- Foot of a folding camera mast; it turns with the mast about its own long axis, which is the datum.
- An aluminium mast tube, 30 mm square and hollow, stands on the middle of its top face.
- End plates 40 x 40 x 12 are welded to both ends; their outer faces are 232 mm apart and carry the pivots. Their lower rear corner is rounded to 19 mm, to swing over a stop.
- Two brace plates, 3 mm thick, stand on the top face against the front and rear of the mast. Their feet reach 84 mm either side of the middle.
- The deck lies 30 mm below the axis, and the beam must turn over it by 92.5 degrees, with the mast going down to the rear.
- Two stops, 8 mm high, stand on the deck under the end plates, 105 to 115 mm either side of the middle.
- Load: a hand pulls sideways with 100 N, 950 mm above the axis.
- Rain may get into the mast. 20 a year.

The swing over the deck limits the section. A 40 mm square tube has its corners 28.3 mm from the axis and clears the deck by 1.7; a 45 mm one would strike it. Forty also matches the end plates and leaves 2 mm outside each brace for its weld.

The side pull gives 95 N m. The two pivots share it, so the beam sees 47.5 N m at its middle. With a 3 mm wall the section modulus is 5,100 mm³, and 4,480 mm³ at the middle, where the drain hole cuts both walls. That makes 10.6 MPa. That is little even for 6063-T6 softened by welding, so ordinary tube will do.

The piece is sawn square to 208 mm, which is the 232 less both end plates. Its lower rear corners dip past the stops with 1 mm to spare, so no weld goes into the round corners of the end plates. A 6 mm hole runs down through both walls at the middle. Water from the mast drops through it, and the tube can breathe while it is welded. The round corner of each end plate also leaves a gap of about 6 x 6 mm in the tube's lower rear corner, which drains the ends.

The model, in build123d:

```python
"""Mast beam."""

import math
from collections import namedtuple
from build123d import *

Bore = namedtuple("Bore", "at along d depth kind", defaults=("drill",))  # kind: drill, ream, tap (blind) or tap through
Tube = namedtuple("Tube", "w h wall start end holes mitres", defaults=((), (0, 0)))  # along x; wall 0 is solid bar
FOOTED = (Align.CENTER, Align.CENTER, Align.MIN)
DOWN = (0, 0, -1)
PITCH = {3: 0.5, 4: 0.7, 5: 0.8, 6: 1, 8: 1.25, 10: 1.5, 16: 2}
BEAM_H = 50
MAST_BASE = 40
MAST_BASE_HALF = 116
MAST_END_T = 12


def tan(degrees):
    return math.tan(math.radians(degrees))


def facing(point, direction):
    return Plane(point, z_dir=direction).location


def drill(holes):
    for d, depth, kind in dict.fromkeys(hole[2:] for hole in holes):
        with Locations(*[facing(hole.at, hole.along) * Pos(0, 0, -0.5) for hole in holes if hole[2:] == (d, depth, kind)]):
            Cylinder(d / 2, depth + 0.5, align=FOOTED, mode=Mode.SUBTRACT)
            if kind == "tap":
                Cylinder(tap_drill(d) / 2, depth + 0.5 + 2 * PITCH[d], align=FOOTED, mode=Mode.SUBTRACT)
            if kind == "ream":
                with Locations((0, 0, depth + 0.5)):
                    Cone(d / 2, 0, 0.3 * d, align=FOOTED, mode=Mode.SUBTRACT)  # the drill's point


def tap_drill(d):
    return round(d - PITCH[d] + 0.01, 1)


def saw(tube):
    with Locations(((tube.start + tube.end) / 2, 0, 0)):
        Box(tube.end - tube.start + 4 * tube.w, tube.w, tube.h)
        if tube.wall:
            Box(tube.end - tube.start + 4 * tube.w, tube.w - 2 * tube.wall, tube.h - 2 * tube.wall, mode=Mode.SUBTRACT)
    for x, mitre, keep in zip((tube.start, tube.end), tube.mitres, (Keep.TOP, Keep.BOTTOM)):
        split(bisect_by=Plane((x, 0, 0), z_dir=(1, -tan(mitre), 0)), keep=keep)


def down_through(x, y, d, h=BEAM_H):
    return Bore((x, y, h / 2), DOWN, d, h + 1)


MAST_BEAM = Tube(MAST_BASE, MAST_BASE, 3, MAST_END_T - MAST_BASE_HALF, MAST_BASE_HALF - MAST_END_T, [down_through(0, 0, 6, MAST_BASE)])  # drained

with BuildPart() as beam:
    saw(MAST_BEAM)
    drill(MAST_BEAM.holes)

result = beam.part
```
